Inside a robot's forearm a hollow shaft takes torque forward to a mitre gear at the wrist, while a 15 mm shaft with a 15.9 mm collar turns inside it. Positions count backwards from the front of its ball bearing, 25 × 42 × 9. The mitre gear, bore 25 mm, sits on the 21 mm in front of the bearing and pushes back on it. A lip seal for a 25 mm shaft runs from 11 to 18 mm. The rear end is pressed into a coupling's 25 mm socket, from 503 to 531 mm, and the next support is 618 mm behind the front bearing. It turns at up to 3,400 rpm with 14 N m at peak. We need 400 a year.

Torque hardly matters here: a tube of 25 mm outside and 17 mm inside bears about 6 MPa. Whirling decides. Over 618 mm this section's first critical speed is about 9,600 rpm, nearly three times the running speed. The 17 mm bore also clears the inner shaft's collar.

The usual key for a 25 mm shaft sinks 4 mm, exactly the wall, and would break into the bore. I use a flat key, 6 mm wide and sunk 2.5 mm, which leaves 1.5 mm under it.

The bearing rests against a shoulder of 27 mm diameter, 1.5 mm long. The corner of the bearing's ring may take up to 0.6 mm, so at 25.9 mm diameter, standing up only 0.45 mm, the shoulder could miss the ring's face. 27 mm is the least that bearing makers ask for here; it stands up 1 mm, and leaves the ring at least 0.4 mm to rest on. That height is too much to leave standing by grinding alone. So the part is sawn from 28 mm C45 tube, 552 mm long, turned, and ground to 25 mm on both sides of the shoulder. The keyway is milled, and the seal's track is induction-hardened against wear by dust and grease.

CAD program (CadQuery, mm):

```python
"""B front tube. z runs backwards; the front of the ball bearing is at z = 62."""

import cadquery as cq

RIGHT = (1, 0, 0)
UP = (0, 0, 1)

EDGE = 0.3
B6905_WIDTH = 9
FLAT_KEY = (6, 4, 14, 2.5)  # width, height, length, sunk
BIG_MITRE_MOUNT = 62
GUIDE_AT = 595
COUPLING_LIP_WIDTH = 2
# 27 is the least shoulder that bearing makers ask for behind a 25 x 42 x 9
B_SHOULDER_D = 27
B_SHOULDER_START = BIG_MITRE_MOUNT + B6905_WIDTH
B_SHOULDER_END = B_SHOULDER_START + 1.5

TUBE_D = 25
TUBE_BORE = 17
TUBE_START = 41
TUBE_END = GUIDE_AT - COUPLING_LIP_WIDTH
KEY_MIDDLE = 52


def sleeve(bore, d, start, end):
    return cq.Workplane("XY", origin=(0, 0, start)).circle(d / 2).circle(bore / 2).extrude(end - start)


def shaft_keyway(d, key, middle):
    width, height, length, sunk = key
    key_seat = cq.Plane(origin=(d / 2 - sunk, 0, middle), xDir=UP, normal=RIGHT)
    return cq.Workplane(key_seat).slot2D(length, width).extrude(height)


result = (
    sleeve(TUBE_BORE, TUBE_D, TUBE_START, TUBE_END)
    .faces("<Z or >Z")
    .edges(cq.selectors.RadiusNthSelector(-1))
    .chamfer(EDGE)
    .union(sleeve(TUBE_D, B_SHOULDER_D, B_SHOULDER_START, B_SHOULDER_END))
    .cut(shaft_keyway(TUBE_D, FLAT_KEY, KEY_MIDDLE))
)
```
